The short outgoing leg of a busbar elbow needs a top cover that keeps out drips and meets the run's cover, of equal section, at a 90° corner to the left. Taking the middle of the open end at wall-top level as datum, the corner of the centre lines is 120 mm in; the wall flanges reach 42 mm out, with 4 × 3 mm grooves at 17, filled with epoxy paste at assembly, and 5 mm holes 30 out, at 25 in on the left and 46 and 117 on the right, and are scalloped to 36 out around 62 in. A joint block 114 wide and 32 long stands on the cover, threaded M6 at 16 in and 48.5 to each side, and the housing is 125 wide and 25 high above the walls. Loads are 90 kg on top and 33 N/mm outward from each wall in a short circuit; 400 a year, among 860 m of the section.

One end of this cover is sawn square for the open joint and the other is mitred at 45° in the plan, so its right lip is 182.5 mm long and its left one only 57.5. The short side governs the floor: 450 × 18.75 ÷ (71 × 3²/6) = 79 MPa under 90 kg, with the drain hole deducted, against 170 for 6063-T6. Within some 30 mm of the mitre's weld that falls to about 65, which leaves a mean of (36 × 170 + 35 × 65) ÷ 71 = 118 along this line, still enough. Hence 3 mm.

Extruded tongues, 2.5 × 2.5 mm, take the walls' thrust in the grooves, through the epoxy paste that fills the 0.75 mm on each side of them; without it the rivets would bear first. The left wall has a single rivet on top, which would otherwise face 33 × 104 = 3.4 kN, close to the 4 kN that the floor bears round it.

Two 6.6 mm holes take the block's bolts. Two 12 mm holes over the scallops drain the tray between the lips. The left one comes within 1.8 mm of the mitre, so the 2 mm deep weld groove stops short of it, at 135 mm plus rounded ends; run from lip to lip, it would break into the hole.

The cover is welded to the run's cover and painted, except at the earthing laps.

The model, in CadQuery:

```python
"""Elbow cover."""

import math
import cadquery as cq

WIDTH = 125
RUN = 400
ELBOW_LEG = 120
POLES = ("PE", "L1", "L2", "L3", "N")
LIVE = POLES[1:]
BAR_T, PE_T = 4, 2
EPOXY, TAPE_T, TAPE_LAYERS = 0.25, 0.125, 2  # a seamless coat on each welded conductor, and layers of half-lapped tape over it
FILM = EPOXY + TAPE_LAYERS * 2 * TAPE_T
STACK_PITCH = BAR_T + 2 * FILM
STACK = PE_T + len(LIVE) * STACK_PITCH
WALL = 3
LIP_T, LIP_OUT, LIP_IN = 3.5, 22, 7
LIP_R = 1
COVER_H = WALL + LIP_OUT
TONGUE_W, TONGUE_H, TONGUE_R = 2.5, 2.5, 0.5  # two tongues lock into the side walls, and take their thrust in a short circuit
TONGUE_OUT = 5  # from the stack
TONGUE_LINE = STACK / 2 + TONGUE_OUT
DRAIN_D, DRAIN_BACK, DRAIN_PITCH = 12, 62, 94  # they drain the trays
SEAM_L = 135
SEAM_DEPTH = 2  # V-groove under the bead of the elbow's mitre
FLANGE = 30
SIDE = STACK / 2 + FLANGE
RIVET_HOLE = 5
RIVET_LINE = 30
ELBOW_RIVETS = [(RUN + RIVET_LINE, -3), (RUN + RIVET_LINE, -74), (RUN - RIVET_LINE, -95)]  # the last lies under the end block
BLOCK_L = 32
BOSS_PITCH = 97
M6_CLEAR = 6.6


def cover_bar(length):
    lip_y = (WIDTH - LIP_T) / 2
    lip_z = (COVER_H - LIP_IN) / 2
    return (
        cq.Workplane("YZ")
        .pushPoints([(0, WALL / 2)])
        .rect(WIDTH, WALL)
        .extrude(length)
        .pushPoints([(-lip_y, lip_z), (lip_y, lip_z)])
        .rect(LIP_T, COVER_H + LIP_IN)
        .extrude(length)
        .edges("|X")
        .fillet(LIP_R)
        .pushPoints([(-TONGUE_LINE, -TONGUE_H / 2), (TONGUE_LINE, -TONGUE_H / 2)])
        .rect(TONGUE_W, TONGUE_H)
        .extrude(length)
        .edges("|X")
        .edges(cq.selectors.BoxSelector((-1, -SIDE, -COVER_H), (length + 1, SIDE, COVER_H)))
        .fillet(TONGUE_R)
    )


def saw_cut(x, mitre):
    """The waste beyond a cut across a section at x, turned by mitre in the plan."""
    shift = WIDTH * math.tan(math.radians(mitre))
    far = x + 2 * WIDTH
    return (
        cq.Workplane("XY")
        .polyline([(x - shift, -WIDTH), (far, -WIDTH), (far, WIDTH), (x + shift, WIDTH)])
        .close()
        .extrude(2 * COVER_H, both=True)
    )


def seam_groove():
    groove = (
        cq.Workplane("YZ")
        .polyline([(0, -SEAM_DEPTH), (SEAM_DEPTH, 0), (-SEAM_DEPTH, 0)])
        .close()
        .extrude(SEAM_L / 2, both=True)
    )
    for x in (-SEAM_L / 2, SEAM_L / 2):
        cone = cq.Solid.makeCone(0, SEAM_DEPTH, SEAM_DEPTH, pnt=cq.Vector(x, 0, -SEAM_DEPTH))
        groove = groove.union(cq.Workplane(obj=cone))
    return groove


length = ELBOW_LEG
mitre = -45
rivets = [(y + ELBOW_LEG, RUN - x) for x, y in ELBOW_RIVETS]

result = (
    cover_bar(length + WIDTH)
    .cut(saw_cut(length, mitre))
    .cut(seam_groove().rotate((0, 0, 0), (0, 0, 1), 90 - mitre).translate((length, 0, WALL)))
    .copyWorkplane(cq.Workplane("XY", origin=(0, 0, WALL)))
    .pushPoints(rivets)
    .hole(RIVET_HOLE)
    .pushPoints([(BLOCK_L / 2, -BOSS_PITCH / 2), (BLOCK_L / 2, BOSS_PITCH / 2)])
    .hole(M6_CLEAR)
    .pushPoints([(DRAIN_BACK, -DRAIN_PITCH / 2), (DRAIN_BACK, DRAIN_PITCH / 2)])
    .hole(DRAIN_D)
)
```
